- Carries the upright motor of an orbital shaker on its base plate.
- Datum: motor axis at the plate's top.
- Motor: Ø60 x 24 mm, hung by its upper face; pilot Ø22; four M4 threads on a Ø45 circle, at 45° to the axes; leads leave toward -x.
- Base plate: M3 threads at x ±17, y ±45.
- A balance weight of 42 mm radius turns above, its underside at z 32.1. Motor screw heads are 2.2 mm high and must clear it by 2 mm.
- The shaft's true centre is set by other bearings, so the motor must shift by 0.7 mm any way before it is tightened.
- Load: up to 10 N sideways, turning at 25 Hz, and 0.1 N·m of torque.
- Indoors, under a cover; 1,500 a year.

The motor has to hang between the plate and the weight, so I bend a bridge over it from one strip of DC01 steel, zinc-plated. It is 27.5 mm high in 1.9 mm sheet. That leaves 25.6 mm under the top for the 24 mm motor, and 2.4 mm between its screw heads and the weight.

The legs stand 66 mm apart, 3 mm clear of the motor on each side, at its front and rear. The other two sides stay open for leads and air. Strength is no issue: if one leg took all 10 N at full height, its 50 x 1.9 mm section would see 275 / 30 = 9 MPa.

For the adjustment, the feet have 4.5 mm holes on M3 screws, which gives 0.75 mm any way under large washers. The pilot hole is 22.3 mm, so motor and bracket shift as one. All holes lie clear of the bends and are cut with the outline.

CAD program (CadQuery, mm):

```python
"""Motor bracket. Its feet have 1.5 of play on their M3 screws: the motor is set to the shaft's true centre."""

from math import cos, radians
import cadquery as cq

M4_CLEAR = 4.5
MOTOR_PCD = 45
PILOT_HOLE = 22.3
BRACKET_W, BRACKET_H, BRACKET_T, BRACKET_BEND = 50, 27.5, 1.9, 1.9
BRACKET_SPAN, BRACKET_FOOT, BRACKET_HOLES = 68, 17, (34, 90)


def corners(x, y):
    return [(i * x, j * y) for j in (-1, 1) for i in (-1, 1)]


def around(centre, pattern):
    return [(centre[0] + x, centre[1] + y) for x, y in corners(pattern[0] / 2, pattern[1] / 2)]


MOTOR_HOLES = corners(*[MOTOR_PCD / 2 * cos(radians(45))] * 2)

leg, toe = BRACKET_SPAN / 2, BRACKET_SPAN / 2 + BRACKET_FOOT
inner, outer = leg - BRACKET_T / 2, leg + BRACKET_T / 2

bracket = (
    cq.Workplane("YZ")
    .polyline([
        (-toe, 0), (-inner, 0), (-inner, BRACKET_H - BRACKET_T),
        (inner, BRACKET_H - BRACKET_T), (inner, 0), (toe, 0),
        (toe, BRACKET_T), (outer, BRACKET_T), (outer, BRACKET_H),
        (-outer, BRACKET_H), (-outer, BRACKET_T), (-toe, BRACKET_T),
    ])
    .close()
    .extrude(BRACKET_W / 2, both=True)
)

# inside of the bends, then outside
bracket = (
    bracket.edges("|X")
    .filter(lambda e: abs(e.Center().y) < toe - 1 and 0.1 < e.Center().z < BRACKET_H - 0.1)
    .fillet(BRACKET_BEND)
)
bracket = (
    bracket.edges("|X")
    .filter(lambda e: abs(e.Center().y) < toe - 1 and not 0.1 < e.Center().z < BRACKET_H - 0.1)
    .fillet(BRACKET_BEND + BRACKET_T)
)

result = (
    bracket.faces(">Z").workplane(origin=(0, 0, 0))
    .hole(PILOT_HOLE)
    .pushPoints(MOTOR_HOLES + around((0, 0), BRACKET_HOLES))
    .hole(M4_CLEAR)
)
```
